Around the heated block of a bench evaporator we need a frame that closes the gap to the sheet-metal cover. It guides the block in by hand and leads drips into the well below. Take the bay's centre on the cover's upper face as datum; dimensions in mm.

- Block: 105 × 83, up to 120 °C, its top 2.7 below the datum. It is lifted straight out.
- Cover: 1 thick, opening 111 × 89. M2.5 × 4 screws come up through it at (±60, ±35).
- Well: rim 4.7 below the datum, 113 × 91 inside, narrowing slightly downward. Drips must fall inside it.
- Seal: a 1 mm silicone sheet on that rim, with an opening of 109.4 × 87.4. It must grip this part all round to keep vapour out of the case.

Nothing may stand more than 9 above the cover, or long tubes will not clear the needles. Water, alcohols and acetonitrile will splash it. Make 1,000 a year.

The frame touches a block at 120 °C and meets acetonitrile, so it is injection-moulded in PPS-GF40, which bears both. Being plastic, it needs no earth and carries little heat into the cover.

A flat frame of 128 × 106 mm, 5 mm high, covers the opening and its screws. From it a skirt goes down 10 mm through the cover and ends 5.3 mm inside the well's rim, so drips fall into the well. The skirt is 110 × 88 mm outside at the cover, slightly larger than the seal's opening, and stretches the silicone round it.

- The passage is 106 × 84 mm at the bottom and widens upward by 1°, guiding the block with at least 0.5 mm a side.
- The mould parts at the face on the cover. Outer walls taper by 1° both ways from there.
- The frame is cored from below to walls of about 2 mm and a 2.5 mm top, which limits sink marks.
- Four bosses hold brass M2.5 inserts, so no screw shows from above.

The model, in CadQuery:

```python
"""Surround. A frame on the cover, cored from below, with a skirt that guides the block and drips inside the well's walls."""

import cadquery as cq

BLOCK = (105, 83, 45)
BAY = (BLOCK[0] + 1, BLOCK[1] + 1)
FRAME, FRAME_WALL, SKIRT = (128, 106, 5), 2, 10
INSERT_D = 3.5
INSERT_L = 3
FRAME_SCREWS = [(x, y) for x in (-60, 60) for y in (-35, 35)]


def rounded(width, height, radius):
    return cq.Sketch().rect(width, height).vertices().fillet(radius).reset()


x, y, high = FRAME
frame = cq.Workplane("XY").placeSketch(rounded(x, y, 0.8)).extrude(high, taper=1)

core = (
    cq.Workplane("XY")
    .placeSketch(rounded(x - 2 * FRAME_WALL, y - 2 * FRAME_WALL, 0.8))
    .extrude(high - 2.5)
    .cut(
        cq.Workplane("XY")
        .rect(BAY[0] + 2 * FRAME_WALL, BAY[1] + 2 * FRAME_WALL)
        .extrude(high - 2.5)
    )
    .cut(
        cq.Workplane("XY")
        .pushPoints(FRAME_SCREWS)
        .circle(INSERT_D - 0.2)
        .extrude(high - 2.5)
    )
)

skirt = (
    cq.Workplane("XY")
    .placeSketch(rounded(BAY[0] + 2 * FRAME_WALL, BAY[1] + 2 * FRAME_WALL, 1))
    .extrude(-SKIRT, taper=1)
)

bay = (
    cq.Workplane("XY", origin=(0, 0, -SKIRT))
    .placeSketch(rounded(*BAY, 0.8))
    .extrude(SKIRT + high, taper=-1)
)

inserts = (
    cq.Workplane("XY")
    .pushPoints(FRAME_SCREWS)
    .circle(INSERT_D / 2)
    .extrude(INSERT_L + 0.8)
)

result = frame.cut(core).union(skirt).cut(bay).cut(inserts)
```
